This slide carries a 1,202 N payload past a fixed cover, pushed by a ball nut at 686 N. x from its middle, y from the centreline, z from the table's underside.

- Guide blocks: 20 wide, 40 long, tops z 26.25, at (±40, ±28.5); M3 threads on 16 x 15, 3 deep. One rail guides; the other side must float.
- Nut: 27.98 x 34 body, flange 35 x 31 x 6, M4 on 27 x 23, axis z 22.
- Cover: 73 wide, z 43.5 to 46.5; ribs 5 wide at y ±21, down to z 37.
- Base: floor z 4.5 within y ±21; walls from y ±39.5, lips from ±36.7 at z 35 to 37.
- Payload, z 47.5: M6 at (±55, ±42.5); 4 mm dowels at (-25, -42.5), (25, 42.5).
- Bumpers strike at (±30, z 30). A 33 mm square clamp enters the drive end.
- Sensor flag: M3 at x ±7, z 42.75, on side -y.
- 500 a year.

The payload must get round the cover, so the slide is a bridge under it with a wing at each side. The bridge's top is at z 42.5 and its grooves clear the ribs by 1 mm. The wings are 9.5 mm square. Half the load at 6.5 mm from the root, over 102 mm of metal 4.5 mm thick, gives about 11 MPa.

It is milled from a sawn length of its own 6061-T6 extrusion, since wings, grooves and feet run right through. Of the keel, 28 mm of length stays round the nut, bored 28 mm to pilot it, and a shoulder 1.5 mm high stays along the blocks at the other end. A recess 12 mm deep hides flange and screw heads and passes over the clamp.

The keel's -y flank is the shoulder for the guiding blocks; the other is cut back 0.3 mm so its blocks float. At 127 mm long, the slide overhangs the blocks by 3.5 mm, so the bumpers hit solid metal.

There is a spare pair of M3 side holes. One crosses a dowel hole, so the dowel holes are reamed last.

The model, in CadQuery:

```python
"""Carriage. Bridge under the cover with two payload wings, and the nut's boss below; x = 0 at its middle."""

import cadquery as cq

WIDTH = 95
HEIGHT = 47.5  # to the payload face
AXIS_Z = 22  # ball screw
LEAD_IN = 0.5  # chamfer of bores and spigots
EDGE_BREAK = 0.25  # of edges and the mouths of holes
HALF = WIDTH / 2
PITCH = {3: 0.5, 4: 0.7, 6: 1}
CLEARANCE = {3: 3.4, 4: 4.5}
COUNTERBORE = {3: 6.2, 4: 8}
RUN_OUT = 3  # pitches of tap drill beyond a blind thread
DOWEL_D = 4
RAIL_SPAN = 57
RAIL_DROP = 28  # payload face to rail centre
RAIL_H = 6.5
RAIL_Z = HEIGHT - RAIL_DROP - RAIL_H / 2
BLOCK_SPAN = 80
BLOCK_W = 20
BLOCK_H = 10
BLOCK_PITCH_X = 16
BLOCK_PITCH_Y = 15
BASE_H = 37
DIE_R = 0.4  # least corner of an extrusion
RIB_Y = 21
RIB_ROOM = 7  # width of the grooves for the cover's ribs
CARRIAGE_L = 127
WING_W, WING_H, WING_R = 9.5, 9.5, 0.6
BRIDGE_Z = 42.5
GROOVE_Z = BASE_H - 1
NECK_Y, FOOT_Y = 36, 39
FOOT_Z = RAIL_Z + BLOCK_H
FOOT_T = 3.5  # under the heads of the block screws, which take 2.5 of the blocks' 3 of thread
KEEL_Y = (RAIL_SPAN - BLOCK_W) / 2  # the -y flank is the guiding blocks' shoulder
KEEL_PLAY = 0.3  # on the other flank
KEEL_Z, KEEL_R = 5.5, 2
SHOULDER_Z = FOOT_Z - 1.5
TUNNEL_Y, TUNNEL_Z, TUNNEL_R = 14.5, 39, 6.5
WAIST_L, WAIST_Z = 40, 33  # relief between the blocks
NUT_RECESS, RECESS_Y, BOSS_L = 12, 19, 28
NUT_FACE = CARRIAGE_L / 2 - NUT_RECESS
NUT_SEAT = 28  # H7, pilots the nut
NUT_THREAD = 9.5
PAYLOAD_X, PAYLOAD_Y = 110, 85  # M6 x 1
PAYLOAD_DOWELS = [(-25, -PAYLOAD_Y / 2), (25, PAYLOAD_Y / 2)]  # 4 H7
SIDE_PAIRS, SIDE_PITCH, SIDE_THREAD = (-34, 0), 14, 6  # M3; one hole of the spare pair breaks into the dowel hole
SIDE_Z = HEIGHT - WING_H / 2
NUT_SCREWS = (27, 23)  # across, up


def four(size, centre=(0, 0)):
    """The corners of a rectangle."""
    return [(centre[0] + u * size[0] / 2, centre[1] + v * size[1] / 2) for u in (-1, 1) for v in (-1, 1)]


BLOCKS = four((BLOCK_SPAN, RAIL_SPAN))
BLOCK_SCREWS = [hole for block in BLOCKS for hole in four((BLOCK_PITCH_X, BLOCK_PITCH_Y), block)]
SIDE_HOLES = [x + way * SIDE_PITCH / 2 for x in SIDE_PAIRS for way in (-1, 1)]
ON_AXIS = (0, AXIS_Z)


def bore(places, d, depth, lead_in):
    return places.cskHole(d, d + 2 * lead_in, 90, depth)


def tapped(places, d, depth):
    """A blind thread and the tap drill beyond it."""
    return places.cboreHole(d - PITCH[d], d, depth, depth + RUN_OUT * PITCH[d])


def counterbored(places, d, thickness, grip):
    return places.cboreHole(CLEARANCE[d], COUNTERBORE[d], thickness - grip, thickness)


def both_sides(half):
    """A symmetric outline from its right half: corners (y, z, radius), anticlockwise."""
    return half + [(-y, z, r) for y, z, r in reversed(half)]


def carriage_outline():
    wing_y, wing_z, inner, outer = HALF - WING_W, HEIGHT - WING_H, RIB_Y - RIB_ROOM / 2, RIB_Y + RIB_ROOM / 2
    return both_sides([
        (KEEL_Y, KEEL_Z, KEEL_R), (KEEL_Y, FOOT_Z, 0), (FOOT_Y, FOOT_Z, DIE_R), (FOOT_Y, FOOT_Z + FOOT_T, DIE_R),
        (NECK_Y, FOOT_Z + FOOT_T, DIE_R), (NECK_Y, wing_z, DIE_R), (HALF, wing_z, DIE_R),
        (HALF, HEIGHT, WING_R), (wing_y, HEIGHT, DIE_R), (wing_y, BRIDGE_Z, DIE_R),
        (outer, BRIDGE_Z, DIE_R), (outer, GROOVE_Z, DIE_R), (inner, GROOVE_Z, DIE_R), (inner, BRIDGE_Z, DIE_R),
    ])


def profile(corners, length):
    """An extrusion along x, centred, with the corners of its outline rounded."""
    body = (
        cq.Workplane("YZ", origin=(-length / 2, 0, 0))
        .polyline([corner[:2] for corner in corners])
        .close()
        .extrude(length)
    )
    for radius in sorted({r for _, _, r in corners if r}):
        middles = [cq.Vector(0, y, z) for y, z, r in corners if r == radius]
        body = (
            body.edges("|X")
            .filter(lambda edge: any((edge.Center() - middle).Length < 1e-3 for middle in middles))
            .fillet(radius)
        )
    return body


def room(x, length, width, top, y=0):
    """A block to cut away, from x onwards and from its top down."""
    return cq.Workplane("XY", origin=(x, y, top)).rect(length, width, centered=(False, True)).extrude(-HEIGHT)


end, boss_x = CARRIAGE_L / 2, NUT_FACE - BOSS_L
nut_face = cq.Workplane("YZ", origin=(NUT_FACE, 0, 0))
payload_face = cq.Workplane("XY", origin=(0, 0, HEIGHT))
near_side = cq.Workplane("XZ", origin=(0, -HALF, 0))

carriage = profile(carriage_outline(), CARRIAGE_L)
# the keel stays as the nut's boss, and above this cut as the blocks' shoulder
carriage = carriage.cut(room(-end, end + boss_x, WIDTH, SHOULDER_Z))
# the far blocks float
carriage = carriage.cut(room(-end, CARRIAGE_L, 2 * KEEL_PLAY, FOOT_Z, y=KEEL_Y))
# tunnel over the screw
carriage = carriage.cut(room(-end, end - WAIST_L / 2, 2 * TUNNEL_Y, TUNNEL_Z))
carriage = carriage.cut(
    room(boss_x - CARRIAGE_L / 2, CARRIAGE_L / 2, 2 * TUNNEL_Y, TUNNEL_Z).edges("|Z").fillet(TUNNEL_R)
)
carriage = carriage.cut(room(-WAIST_L / 2, WAIST_L, WIDTH, WAIST_Z))
# recess for the nut's flange
carriage = carriage.cut(room(NUT_FACE, NUT_RECESS, 2 * RECESS_Y, HEIGHT))

carriage = bore(carriage.copyWorkplane(nut_face).pushPoints([ON_AXIS]), NUT_SEAT, BOSS_L + TUNNEL_R, LEAD_IN)
carriage = tapped(carriage.copyWorkplane(nut_face).pushPoints(four(NUT_SCREWS, ON_AXIS)), 4, NUT_THREAD)
carriage = counterbored(carriage.copyWorkplane(payload_face).pushPoints(BLOCK_SCREWS), 3, HEIGHT - FOOT_Z, FOOT_T)
carriage = bore(
    carriage.copyWorkplane(payload_face).pushPoints(four((PAYLOAD_X, PAYLOAD_Y))), 6, WING_H, EDGE_BREAK
)
carriage = bore(carriage.copyWorkplane(payload_face).pushPoints(PAYLOAD_DOWELS), DOWEL_D, WING_H, EDGE_BREAK)
carriage = tapped(carriage.copyWorkplane(near_side).pushPoints([(x, SIDE_Z) for x in SIDE_HOLES]), 3, SIDE_THREAD)

result = carriage
```
